- Keeps the inner rings of two angular contact bearings apart on a gear shaft in a robot's wrist.
- Datum: the rear face of the first inner ring. The second ring begins 36 mm further on; a 0.5 mm shim, chosen at assembly to set the preload, shares that gap.
- Shaft: 20 mm, ground. A fixed tube of 36 mm bore surrounds the space.
- The gear's thrust peaks at 4.7 kN, so the shaft's nut clamps the stack with about 10 kN.
- Turns with the shaft at up to 2,070 rpm, in grease.
- Two shafts in each arm, 3,000 arms a year: 6,000.

Only the length really matters: 36 mm less the shim is 35.5 mm. Both ends are faced square, as a tilted end would tilt the bearing rings.

The part is turned from C45 bar and blackened. Its 20.25 mm bore slides over the ground shaft without being a fit of its own. At 27 mm outside it bears on the inner rings and keeps 4.5 mm away from the fixed tube. Between the chamfers each end has 176 mm², so 10 kN presses it with 57 MPa. That is far below what plain C45 bears, and hardening would gain nothing.

Small chamfers keep burrs off the bearing faces. Preload is left to the shim, so every spacer can be made to one length.

CAD program (build123d, mm):

```python
"""Pinion spacer. Z runs rearward along the shaft from the level of the wrist's centre; the brief's datum, the rear face of the first inner ring, is at z = 104."""

import math
from collections import namedtuple
from build123d import *

Ring = namedtuple("Ring", "bore outside width cup", defaults=(0,))  # cup: the width of a taper roller bearing's outer ring


def box(x0, x1, y0, y1, radius=0):
    return [(x0, y0, radius), (x1, y0, radius), (x1, y1, radius), (x0, y1, radius)]


LEAD_IN = 0.5
SHIM = 0.5
METRIC = {3: (0.5, 3.4, 5.5, 6.5, 2.5), 4: (0.7, 4.5, 7, 8.5, 3), 5: (0.8, 5.5, 8.5, 9.5, 4), 6: (1, 6.6, 10, 11, 5),
          8: (1.25, 9, 13, 14.5, 6), 10: (1.5, 11, 16, 17.5, 8), 12: (1.75, 13.5, 18, 20, 10), 16: (2, 18, 24, 34, 14)}
PINION_BEARING, PINION_BEARING_X = Ring(20, 42, 12), (92, 140)  # angular contact, back to back; shoulder and keeper clamp the outer rings and their spacer, the nut the inner ones
SPACER_X, KEEPER_X = (x + PINION_BEARING.width for x in PINION_BEARING_X)
PINION_SPACER = [[SPACER_X, (d, PINION_BEARING_X[1] - SHIM)] for d in (27, 20.25)]


def outline(corners, inset=0.0):
    """A closed wire through corners (x, y, radius), moved inward by inset."""
    points, bends = [Vector(x, y) for x, y, _ in corners], []
    for k, (point, corner) in enumerate(zip(points, corners)):
        a, b = (point - points[k - 1]).normalized(), (points[(k + 1) % len(points)] - point).normalized()
        turn = math.atan2(a.cross(b).Z, a.dot(b))
        inward = Vector(-a.Y - b.Y, a.X + b.X).normalized()
        tip = point + inward * (inset / math.cos(turn / 2))
        radius = max(corner[2] - inset * math.copysign(1, turn), 0.5) if corner[2] else 0
        run = radius * math.tan(abs(turn) / 2)
        bends.append((tip - a * run, tip + inward * math.copysign(radius / math.cos(turn / 2) - radius, turn), tip + b * run, radius, a))
    edges = []
    for before, bend in zip(bends[-1:] + bends, bends):
        assert (bend[0] - before[2]).dot(bend[4]) > 1e-6, f"the radii overlap near {bend[0]}"
        edges += [Edge.make_line(before[2], bend[0])] + ([Edge.make_three_point_arc(*bend[:3])] if bend[3] else [])
    return Wire(edges)


def revolved(plane, corners):
    """A solid of revolution about the plane's normal, from corners (radius, height, fillet)."""
    return plane * Solid.revolve(Plane.XZ * Face(outline([(*c, 0)[:3] for c in corners])), 360, Axis.Z)


def cut(*solids):
    add(list(solids), mode=Mode.SUBTRACT)


def spot(plane, point, level=0, way=1):
    """The plane moved to a point and a level on it; way -1 turns it over."""
    return Plane(plane.from_local_coords((*point, level)), plane.x_dir, plane.z_dir * way)


def contour(steps, inside=False, lead=LEAD_IN):
    """Points (radius, level) along turned steps, with a lead-in on every corner that stands out."""
    way, start, points = -1 if inside else 1, steps[0], []
    radii = [-way * math.inf, *(d / 2 for d, _ in steps[1:]), -way * math.inf]
    for before, r, after, (_, end) in zip(radii, radii[1:], radii[2:], steps[1:]):
        first, last = (way * (r - other) > 1.5 * lead and end - start > 2.5 * lead > 0 for other in (before, after))
        points += [(r - way * lead, start), (r, start + lead)] if first else [(r, start)]
        points += [(r, end - lead), (r - way * lead, end)] if last else [(r, end)]
        start = end
    return points


def half_section(outside, inside=None, lead=LEAD_IN):
    """The sketch that a turned piece is revolved from."""
    bore = contour(inside, True, lead) if inside else [(0, outside[0]), (0, outside[-1][1])]
    return Plane.XZ * Face(Wire.make_polygon(contour(outside, lead=lead) + bore[::-1]))


def hoop(inner, outer, z0, z1, plane=Plane.XY):
    return revolved(plane, box(inner / 2, outer / 2, z0, z1))


def relief(diameter, start, end):
    cut(hoop(diameter, diameter + 4, start, end))


def cleared(bolts, plane=Plane.XY):
    """The holes that a set of screws passes, with counterbores or countersinks."""
    hole, wide = METRIC[bolts.size][1] / 2, METRIC[bolts.size][3] / 2
    if bolts.kind == "ISO10642":
        head = [(hole, hole - 1.12 * bolts.size), (1.12 * bolts.size, 0), (0, 0)]
    else:
        head = [(hole, 0), (wide, 0), (wide, bolts.sunk), (0, bolts.sunk)] if bolts.sunk else [(hole, 0), (0, 0)]
    cut(*[revolved(spot(plane, p, bolts.seat, bolts.way), [(0, -bolts.grip), (hole, -bolts.grip), *head]) for p in bolts.points])


def turned_piece(outside, inside=None, *bolts, groove=None):
    """A turned ring or tube, with the holes of its screws and an O-ring's groove."""
    with BuildPart() as piece:
        revolve(half_section(outside, inside), Axis.Z)
        for screws_through in bolts:
            cleared(screws_through)
        if groove:
            relief(*groove)
    return piece.part


result = turned_piece(*PINION_SPACER)
```
